Warm air leaves a cabinet through a field of roof slots, under a drip cap that must stand above them and drain to the rear. Design the right-hand wall that carries the cap; 40 a year are needed, and as many mirrored.

Measured from the middle of the slot field on the roof's top face, the slots reach 222.5 mm to the right. The roof has tapped M6 holes 266.5 mm to the right, 488 mm to front and rear. The cap's underside is 138 mm up at the middle and falls 1.7° to the rear. Its screws are M5, 240 mm to the right and 538 mm to front and rear, driven from above where no hand reaches a nut. The wall bears half of a 15 kg cap, should let air out sideways, and may have no opening that passes a 12 mm finger.

The roof screws lie outside the cap screws, so the section is a Z: a foot turned outward and a top flange turned inward, 28 and 25 mm wide over the bend. One piece of 3 mm DC01, laser cut, folded and powder coated, does it.

The upright stands 254 mm from the middle and the top flange reaches in to 229 mm, so nothing covers the roof slots. The top edge is cut at 1.7° and the flange is folded along it. The wall is therefore about 154 mm high at the front and 122 mm at the rear, and the cap lies flat on it without wedges.

The flange is tapped M5, nearly four turns in 3 mm, so the cap's screws need no nuts. The foot has 6.6 mm clearance holes. Twenty-seven slots of 80 x 8 mm, in three rows of nine, let air out sideways and keep a finger out. The wall is 1100 mm long, which puts the cap's screws 12 mm from its ends.

The part in FreeCAD (millimetres):

```python
"""Hood wall. The right wall, about the middle of the hood: foot outward, sloping top flange inward."""

import math
import FreeCAD as App
import Part
from FreeCAD import Vector

BEND_R = 3  # inside; one thickness in thicker sheet
FRAME_T = 3
CLEAR = {4: 4.5, 5: 5.5, 6: 6.6, 8: 9, 10: 11, 16: 17.5}  # clearance holes by thread
HOOD_W = 508
HOOD_H = 138
HOOD_L = 1100
HOOD_FLANGE = 25
HOOD_FALL = 1.7  # degrees: the cap drains to the rear
HOOD_SLOT, HOOD_SLOT_PITCH, HOOD_SLOT_COUNT, HOOD_SLOT_Z = (80, 8), (118, 30), (9, 3), 70
HOOD_SCREW_PITCH, HOOD_SCREW_INSET, HOOD_FOOT_INSET = 160, 12, 62


def windows(start, end, size, at, r):
    window = Part.makeBox(end - start, size[0], size[1], Vector(start, -size[0] / 2, -size[1] / 2))
    window = window.makeFillet(r, [e for e in window.Edges if e.BoundBox.XLength > (end - start) / 2])
    return [window.translated(Vector(0, v, w)) for v, w in at]


def holes(start, end, d, at):
    return [Part.makeCylinder(d / 2, end - start, Vector(u, v, start)) for u, v in at]


def folded(start, end, path, t):
    """Sheet or bar bent along a path. The metal lies to the left of the path."""
    r = max(t, BEND_R)
    right = [Vector(u, start, w) for u, w in path]
    ways = [(b - a).normalize() for a, b in zip(right, right[1:])]
    lefts = [Vector(-w.z, 0, w.x) for w in ways]
    mitres = [lefts[0], *((a + b) * (1 / (1 + a.dot(b))) for a, b in zip(lefts, lefts[1:])), lefts[-1]]
    left = [p + m * t for p, m in zip(right, mitres)]
    sheet = Part.Face(Part.makePolygon(right + left[::-1] + right[:1])).extrude(Vector(0, end - start, 0))
    for k, (a, b) in enumerate(zip(ways, ways[1:]), 1):
        inside, outside = (left[k], right[k]) if a.x * b.z - a.z * b.x > 0 else (right[k], left[k])
        for corner, radius in ((inside, r), (outside, r + t)):
            middle = corner + Vector(0, (end - start) / 2, 0)
            edges = [e for e in sheet.Edges if e.CenterOfMass.distanceToPoint(middle) < 0.001]
            sheet = sheet.makeFillet(radius, edges)
    return sheet


def about(size, middle=0):
    return middle - size / 2, middle + size / 2


def grid(pitch, count, middle=(0, 0)):
    return [(middle[0] + (i - (count[0] - 1) / 2) * pitch[0], middle[1] + (j - (count[1] - 1) / 2) * pitch[1]) for i in range(count[0]) for j in range(count[1])]


def hood_feet(middle):
    return grid((HOOD_W + HOOD_FLANGE, HOOD_L - 2 * HOOD_FOOT_INSET), (2, 2), middle)


def hood_screws():
    return grid((HOOD_SCREW_PITCH, HOOD_L - 2 * HOOD_SCREW_INSET), (4, 2))


def hood_slope():
    return App.Placement(Vector(0, 0, HOOD_H), App.Rotation(Vector(1, 0, 0), -HOOD_FALL))


x, y, leg, notch = HOOD_W / 2, HOOD_L / 2, 4 * FRAME_T, 3 * FRAME_T
fall = y * math.tan(math.radians(HOOD_FALL))

flange = folded(*about(HOOD_L - 2 * FRAME_T), [(x, -leg), (x, 0), (x - HOOD_FLANGE, 0)], FRAME_T)
flange = flange.cut(holes(-FRAME_T, 0, 5, hood_screws()))
flange = flange.transformed(hood_slope().toMatrix())

foot = folded(-y, y, [(x + HOOD_FLANGE, FRAME_T), (x, FRAME_T), (x, leg)], FRAME_T)
points = [(-y, leg), (y, leg), (y, HOOD_H - fall - notch), (-y, HOOD_H + fall - notch), (-y, leg)]
web = Part.Face(Part.makePolygon([Vector(x - FRAME_T, v, w) for v, w in points])).extrude(Vector(FRAME_T, 0, 0))

wall = foot.fuse(web).removeSplitter()
wall = wall.fuse(flange).removeSplitter()
wall = wall.cut(windows(x - FRAME_T, x, HOOD_SLOT, grid(HOOD_SLOT_PITCH, HOOD_SLOT_COUNT, (0, HOOD_SLOT_Z)), 3))
wall = wall.cut(holes(0, FRAME_T, CLEAR[6], hood_feet((0, 0))))

result = wall
Part.show(result)
```
